- Spreads the pull of a propeller's nut over a plastic hub.
- Hub: glass-filled nylon with a flat top 28 mm across and a 6.05 mm bore. Under a 3 mm skin it is hollow, except for a 12 mm boss in the middle, six ribs 2 mm thick and the outer wall.
- Nut: M6, 10 mm across flats, up to 8 mm high, tightened to 2.5 N m, about 2,100 N.
- The 6 mm shaft stands 11 mm above the hub's top and must reach the top of the nut.
- Spins at 10,500 rpm, outdoors.
- Crews take it off in the field with each propeller change.
- Quantity: 8,000 a year.

The nut alone would press on about 50 mm² of nylon: 2,100 / 50 = 42 MPa, enough to make it creep and lose its clamp. A washer 22 mm across reaches past the boss to the ribs. The hub is hollow between them, so the pull goes into the boss, 84 mm², and 5 mm of each rib, 6 × 5 × 2 = 60 mm²: 2,100 / 144, or about 15 MPa on average. If the boss took it all, it would bear 2,100 / 84 = 25 MPa, still well below the nut's 42.

The shaft leaves 11 − 8 = 3 mm for the washer, and it takes all of that. The tallest nut then ends flush with the shaft.

Full thickness is needed only near the nut. From a flat 15 mm across, the top slopes down to a 1.2 mm rim, which saves spinning mass. The bore is 6.2 mm, an easy fit over the shaft for changes in the field.

It is turned and parted from 6061-T6 bar in one go, which keeps it round and square to its bore, then anodised.

CAD program (FreeCAD, mm):

```python
"""Prop washer."""

import FreeCAD as App
import Part
from FreeCAD import Vector

PROP_WASHER_D, PROP_WASHER_T, PROP_WASHER_TOP, PROP_WASHER_RIM, PROP_WASHER_BORE = 22, 3, 15, 1.2, 6.2


def turned(profile):
    """Revolves a profile of (radius, z) about z."""
    points = [Vector(x, 0, z) for x, z in profile]
    face = Part.Face(Part.makePolygon(points + points[:1]))
    return face.revolve(Vector(0, 0, 0), Vector(0, 0, 1), 360)


r, bore = PROP_WASHER_D / 2, PROP_WASHER_BORE / 2
washer = turned([(bore, 0), (r, 0), (r, PROP_WASHER_RIM), (PROP_WASHER_TOP / 2, PROP_WASHER_T), (bore, PROP_WASHER_T)])

result = washer
Part.show(result)
```
